Fitters jog a welding clamp with two push buttons on its control board and read three lamps beside them. One piece must cover buttons and lamps and seal the opening.

- Opening: 20 × 14 mm, corners R3.5, in a 3 mm aluminium wall.
- The board lies 6 mm behind that wall and is screwed toward it; 26 × 20 mm round the opening's centre is free on both.
- Buttons: 1.9 mm high, 4.5 mm either side of centre, 2.5 mm above it. They must not be pressed at rest.
- Lamps must show through.
- Nothing may stand out of the wall, where it could be knocked.
- Spatter, dust, splashes. Worked by gloved fingers.
- 2,000 a year.

Sealing, springing and letting light through are one job for translucent silicone, pressed in a mould.

A skirt 26 × 20 mm with 2 mm walls stands on the board and bears against the wall round the opening. It is moulded 7 mm high for a 6 mm gap, so screwing down the board squeezes it by a seventh. That seals the port without glue or a clamp ring.

A raised block fills the 20 × 14 mm opening. Its top ends 1 mm below the outside face, and the 5 mm keys rise 0.6 mm from it, so they can be felt yet stay 0.4 mm inside.

The top is a 1 mm skin that flexes under a finger. A 2.5 mm stem hangs below each key and stops 0.6 mm short of its button once the skirt is squeezed. All hollows open toward the board, so the core draws straight out.

The model, in OpenSCAD:

```openscad
// Keypad. Two jog keys and the lamps' window, in translucent silicone; its skirt stands on the board and seals the port in the aluminium wall, which is the floor of the clamp's end cap.

$fn = 96;
eps = 0.01;

PORT_WALL = 3;
CAP_FLOOR = PORT_WALL;
CAP_WELL = 6;
KEYPAD = [26, 20];
KEYPAD_PORT = [20, 14];
KEYPAD_WALL = 1.5;
KEYPAD_SUNK = 1;
KEYPAD_SQUEEZE = 1;  // cap and board squeeze the skirt by a seventh; it is drawn as moulded
KEYPAD_SKIRT = 2;
KEYS = [[-4.5, 2.5], [4.5, 2.5]];
KEY_D = 5;
KEY_H = 0.6;
KEY_STEM_D = 2.5;
SWITCH_H = 1.9;
KEY_GAP = 0.6;

well = KEYPAD_SQUEEZE + CAP_WELL;
top = well + CAP_FLOOR - KEYPAD_SUNK;
stem = KEYPAD_SQUEEZE + SWITCH_H + KEY_GAP;

function inside(size, wall) = [for (s = size) s - 2 * wall];

module panel(size, radius) {
    offset(r = radius)
        square(inside(size, radius), center = true);
}

module shell() {
    difference() {
        union() {
            linear_extrude(well) panel(KEYPAD, 3.5);
            linear_extrude(top) panel(KEYPAD_PORT, 3.5);
        }
        translate([0, 0, -eps]) {
            linear_extrude(well - KEYPAD_WALL + eps)
                panel(inside(KEYPAD, KEYPAD_SKIRT), 1.5);
            linear_extrude(top - 1 + eps)
                panel(inside(KEYPAD_PORT, KEYPAD_WALL), 2);
        }
    }
}

module key() {
    translate([0, 0, top - eps])
        cylinder(d = KEY_D, h = KEY_H + eps);
    translate([0, 0, stem])
        cylinder(d = KEY_STEM_D, h = top - stem);
}

union() {
    shell();
    for (p = KEYS)
        translate(p) key();
}
```
